This part guides and clamps a sliding 12 mm steel rod where it leaves the base of a bed-top leg exerciser; 1,000 are needed a year. Measured along the rod from the mouth where it emerges, a clamp screw acts from above at 10 mm through a round M5 steel nut, 10 mm in diameter and 7 mm high, and a steel tube of 16 mm outside and 12.4 mm inside diameter begins at 34 mm and carries the rod onward. A 20 mm wide steel cross bar meets the part from one side between 1 and 21 mm, its top face 8 mm below the rod's axis and its end 6 mm from that axis; in normal use the rod brings in 50 N m of bending at the mouth, and must still slide by hand.

Everything here is round and on one axis, so the sleeve is turned from S235 bar, which welds easily to tube, nut and cross bar. It is 20 mm in diameter and 40 mm long. At 8 mm below the axis its flank is 6 mm out, just where the cross bar ends.

The bore is 12.2 mm: 0.2 mm of play lets the rod slide by hand. A socket 16.1 mm wide and 6 mm deep takes the tube's end and lines it up for welding.

At 10 mm from the mouth a flat-bottomed seat, 10.1 mm wide and 2 mm deep, locates the nut over a 5.5 mm hole and leaves 1.9 mm of wall beneath it. The socket's thin wall has a modulus of 456 mm³, so even there 50 N m gives 110 MPa, under half the yield. Chamfers of 0.5 mm ease the rod and the tube in.

The model, in CadQuery:

```python
"""Side sleeve. Its mouth lies on z = 0, the rod runs along Z, and +X is up in use."""

import cadquery as cq

CLEAR = {3: 3.4, 4: 4.5, 5: 5.5, 6: 6.6, 8: 9}  # ISO 273 medium
LEAD_IN = 0.5
SOCKET_L = 6
SLIDE_PLAY = 0.2
WELD_NUT_D = 10
WELD_NUT_SINK = 2
SIDE_D, HIP_ROD_D = 16, 12
SIDE_SLEEVE_D = 20
SIDE_SLEEVE_L = 40
SIDE_KNOB = 10


d = SIDE_SLEEVE_D
length = SIDE_SLEEVE_L
rod = HIP_ROD_D
tube = SIDE_D
knob = SIDE_KNOB

sleeve = (
    cq.Workplane("XY")
    .circle(d / 2)
    .extrude(length)
    .faces(">Z")
    .workplane()
    .cboreHole(rod + SLIDE_PLAY, tube + 0.1, SOCKET_L)
    .faces("<Z or >Z")
    .edges()
    .chamfer(LEAD_IN)
    .copyWorkplane(cq.Workplane("YZ", origin=(d / 2, 0, knob)))
    .cboreHole(CLEAR[5], WELD_NUT_D + 0.1, WELD_NUT_SINK, d / 2)
)

result = sleeve
```
